Cooling air enters a bench instrument through this mouth on the right of its front, which also holds a USB socket, 14.6 × 7 mm, for sticks pushed in with up to 40 N; 3,000 are needed a year, and they must not feed a fire. In mm forward of the rear face, out from the centre plane and up from the bench, the tub's front passes 454 forward at the centre, 89 high, and recedes 38° downward and 7.5° outward; its air opening spans 28 to 145 out and 33 to 83 high, with a notch above it for the socket's body, 127 to 143 out and up to 93 high, and the socket's mouth faces straight forward at 441.5, 135 out and 89 high. The part lies below a shell edge that rises outward from 89 to 97, between a centre strip ending 12.5 out and a side band starting 138.5 out at height 17 and 150.5 at 96.5; behind it a steel leg, up to 118 out, stands 363 forward, and no finger may reach through.

Air has to pass freely here while fingers stay out, and a socket must face forward from a wall that slopes. One injection moulding in flame-retardant PC-ABS does both.

A 2.3 mm face plate lies on the tub's front. The push of a USB stick therefore presses the plate against the tub. From the plate a duct with 2 mm walls runs back through the tub's opening.

The grille sits deep in the duct, 20 to 26 mm behind the tub's front face, measured square to it. Its 13 upright slats stand at 7.5 mm pitch and leave gaps of less than 6 mm between them and up to about 10 mm beside the duct's walls, too narrow for a 12 mm test finger. The duct ends with the grille, about 1 mm ahead of the steel leg.

Below the socket the face recedes, so a collar carries the socket's mouth forward and gives it a square end. Its opening is 14.7 × 7 mm at the back and widens slightly to the front.

The model, in FreeCAD:

```python
"""Right intake. X runs out from the centre plane, Y rearward from 230 mm ahead of the rear face, Z up from the bench."""

import math

import FreeCAD as App
import Part
from FreeCAD import Vector

FAR = 320


def slope(degrees):
    return math.tan(math.radians(degrees))


HALF = 159
REAR = 230
FLOOR = 11
SEAM = 122
CHIN_TOP = (0, -224, 89)
CHIN_RAKE = 38
CHIN_VEE = 7.5
INTAKE_EDGE = [(13, 17), (138, 17), (150, 96.5), (13, 89)]
GRILLE, SLAT_PITCH, FRONT_USB = (20, 26), 7.5, (135, -211.5, 89)


def outline(points, r=0):
    """A closed wire through the points, its corners rounded to radius r."""
    if not r:
        return Part.makePolygon(points + points[:1])
    arcs = []
    for i, p in enumerate(points):
        a = (points[i - 1] - p).normalize()
        b = (points[(i + 1) % len(points)] - p).normalize()
        half = a.getAngle(b) / 2
        reach = r / math.tan(half)
        middle = (a + b).normalize() * (r / math.sin(half) - r)
        arcs.append((p + a * reach, p + middle, p + b * reach))
    edges = []
    for arc, following in zip(arcs, arcs[1:] + arcs[:1]):
        edges.append(Part.Arc(*arc).toShape())
        edges.append(Part.LineSegment(arc[2], following[0]).toShape())
    return Part.Wire(edges)


def pad(size, y0, y1, at, r=0, draft=0):
    """A rectangle with corner radius r, from y0 to y1, narrowing by its draft."""
    def ring(y, less):
        corner = max(r - less, 0.3) if r else 0
        return outline([Vector(at[0] + i * (size[0] / 2 - less), y, at[1] + k * (size[1] / 2 - less))
                        for i, k in ((-1, -1), (1, -1), (1, 1), (-1, 1))], corner)
    return Part.makeLoft([ring(y0, 0), ring(y1, abs(y1 - y0) * slope(draft))], True, True)


def edges_at(part, *points):
    return [min(part.Edges, key=lambda e: e.distToShape(Part.Vertex(p))[0]) for p in points]


def behind_chin(offset=0):
    """All that lies behind the plane of the chin, moved outwards by the offset."""
    z_dir = Vector(slope(CHIN_VEE), -1, -slope(CHIN_RAKE))
    chin = App.Placement(Vector(*CHIN_TOP), App.Rotation(Vector(0, 0, 1), z_dir))
    block = Part.makeBox(4 * FAR, 4 * FAR, 2 * FAR, Vector(-2 * FAR, -2 * FAR, offset - 2 * FAR))
    return block.transformed(chin.toMatrix())


def tub_form(inset=0):
    """The right half of the tub, with the bend from its floor to the chin."""
    low = FLOOR + inset
    block = Part.makeBox(HALF, FAR + REAR, SEAM + 3 - low, Vector(0, -FAR, low))
    form = block.common(behind_chin(-inset))
    return form.makeFillet(28 - inset, edges_at(form, Vector(70, -155, low)))


def tunnel(grow=0, depth=40):
    """The passage of the right intake, to a depth behind the chin."""
    def mouth(y, g):
        corners = [(32 - g, 37 - g), (132.5 + g, 39.5 - g), (141 + g, 79 + g), (32 - g, 73.5 + g)]
        return outline([Vector(x, y, z) for x, z in corners], 3 + grow)
    passage = Part.makeLoft([mouth(-270, grow + 3), mouth(-100, grow)], True, True)
    return passage.cut(behind_chin(-depth))


def intake():
    edge = Part.Face(outline([Vector(x, -FAR, z) for x, z in INTAKE_EDGE])).extrude(Vector(0, FAR, 0))
    part = tub_form(-2.3).common(edge).cut(tub_form())
    part = part.fuse(tunnel(2, GRILLE[1]).common(behind_chin(1))).removeSplitter()
    part = part.cut(tunnel())

    # grille
    space = tunnel(1, GRILLE[1]).common(behind_chin(-GRILLE[0]))
    slats = [pad((3.8, 60), -100, -210, (85.5 + i * SLAT_PITCH, 60), draft=0.7).common(space)
             for i in range(-6, 7)]
    return part.multiFuse(slats).removeSplitter()


# collar that holds the socket out where a plug's body clears the chin
collar = pad((18.4, 10.8), -198, FRONT_USB[1] + 1.5, FRONT_USB[::2], 2, 1).cut(behind_chin(1))
socket = pad((14.7, 7.02), -200, -230, FRONT_USB[::2], draft=-0.55)

result = intake().fuse(collar).removeSplitter().cut(socket)
Part.show(result)
```
